In a piezo actuator, this part takes the stack's rearward thrust and anchors its cable. Distances run rearward along the stack's axis from a bare steel shoulder in the housing.

- Shoulder: 8.2 mm inside diameter, in a 9.5 mm bore that opens at 7 mm.
- A threaded ring, bore 7.8 mm, presses the part on the shoulder with about 1,000 N. Its nose reaches 5.2 mm ahead of its head, which must not touch the housing. It comes off rearward over part and cable.
- The stack ends in a greased ball of 2 mm radius, centred at -1.23 mm, which must rock without wandering.
- Thrust: 110 N preload + 41 N stroke + 40 N tip load = 191 N; allow 220 N for cold.
- Two insulated leads arrive 2.95 mm either side of the axis.
- The 2.2 mm cable's screen must earth the housing. Pulls must not reach soldered joints.
- A rubber sleeve snaps on from 8.5 mm: bore 3.2 mm, undercut 3.6 mm at 12 to 13 mm.
- 500 a year, for dry air at -20 to 80 °C.

One piece has to seat the ball, pass its thrust to the housing, hold the cable and carry the earth. Phosphor bronze conducts, takes solder and is ductile enough to crimp. The part is turned from both ends, then milled and drilled.

The 90 degree cup is 3.2 mm wide. The ball touches it on a 4 × cos 45° = 2.83 mm circle, inside the rim.

The flange is 2 mm thick, so the ring's head stops 2 + 5.2 - 7 = 0.2 mm off the housing and the flange gets the whole clamping force. That exceeds the thrust, so the earth contact stays closed.

The 7.7 mm body lets the ring pass. Two 1.1 mm holes bring the leads into a 5 × 3 mm window, where the cores part and the screen is soldered. It leaves 0.9 mm of metal behind the cup.

Over 2 mm of the tail, the bore is crimped from 2.3 to 2 mm to grip the cable. A 3.6 mm barb holds the sleeve.

The model, in build123d:

```python
"""Abutment."""

from math import radians, tan
from build123d import *

REARWARD, FORWARD = (1, 0, 0), (-1, 0, 0)
body_len = 32
edge = 0.2  # broken edges
stack_w = 5
bead_h = 0.9
rear_cup_d = 3.2
lead_z = (stack_w + bead_h) / 2
post_depth, flange_d, flange_t = 7, 9.4, 2
abutment_d = 7.7
plug_gap = 0.2
lead_hole_d, window_from, window_len, window_w = 1.1, 2.5, 5, 3
tail_d, tail_bore, tail_len, barb_d, barb_len = 3.2, 2.3, 4.5, 3.6, 1
crimp_d, crimp_bore, crimp_from, crimp_len = 3, 2, 1, 2
plug_head_len = 1.3
abutment_x = body_len - post_depth
plug_x = abutment_x + flange_t
plug_reach = body_len + plug_gap - plug_x
plug_len = plug_reach + plug_head_len
tail_from = flange_t + plug_len
abutment_len = tail_from + tail_len
tail_outline = [(0, tail_d), (tail_len - barb_len, tail_d), (tail_len - barb_len, barb_d), (tail_len - barb_len + edge, barb_d), (tail_len, tail_d)]
abutment_outline = [
    (0, flange_d), (flange_t, flange_d), (flange_t, abutment_d), (tail_from - edge, abutment_d), (tail_from, abutment_d - 2 * edge),
    *[(tail_from + x, d) for x, d in tail_outline]]


def turn(outline, mode=Mode.ADD):
    """Revolves an outline about the x axis."""
    with BuildSketch(mode=Mode.PRIVATE) as half:
        Polygon((outline[-1][0], 0), *[(x, d / 2) for x, d in reversed(outline)], (outline[0][0], 0), align=None)
    revolve(half.sketch, Axis.X, mode=mode)


def groove(x, width, d):
    """An outside groove from x on, down to diameter d."""
    with BuildSketch(Plane.YZ.offset(x), mode=Mode.PRIVATE) as ring:
        Circle(d)
        Circle(d / 2, mode=Mode.SUBTRACT)
    extrude(ring.sketch, width, mode=Mode.SUBTRACT)


def hole(at, way, d, depth, point=180):
    """A hole of full diameter to its depth, ending flat or in the drill's point."""
    plane = Plane(at, z_dir=way)
    with BuildSketch(Plane(at, x_dir=way, z_dir=plane.x_dir), mode=Mode.PRIVATE) as half:
        Polygon((0, 0), (depth + d / 2 / tan(radians(point / 2)), 0), (depth, d / 2), (0, d / 2), align=None)
    revolve(half.sketch, Axis(at, way), mode=Mode.SUBTRACT)


def countersink(at, way, d):
    """A 90 degree cone, d across at its mouth."""
    with Locations(Plane(at, z_dir=way)):
        Cone(d / 2, 0, d / 2, align=(Align.CENTER, Align.CENTER, Align.MIN), mode=Mode.SUBTRACT)


crimped = True

with BuildPart() as abutment:
    turn(abutment_outline)
    countersink((0, 0, 0), REARWARD, rear_cup_d)
    for z in (-lead_z, lead_z):
        hole((0, 0, z), REARWARD, lead_hole_d, window_from + window_w / 2)
    hole((abutment_len, 0, 0), FORWARD, tail_bore, abutment_len - window_from - window_len / 2)
    with BuildSketch(), Locations((window_from + window_len / 2, 0)):  # the cores part here, and the screen is soldered
        SlotOverall(window_len, window_w)
    extrude(amount=abutment_d, both=True, mode=Mode.SUBTRACT)
    if crimped:
        groove(tail_from + crimp_from, crimp_len, crimp_d)
        with BuildSketch(Plane.YZ.offset(tail_from + crimp_from)):
            Circle(tail_bore / 2)
            Circle(crimp_bore / 2, mode=Mode.SUBTRACT)
        extrude(amount=crimp_len)

result = abutment.part
```
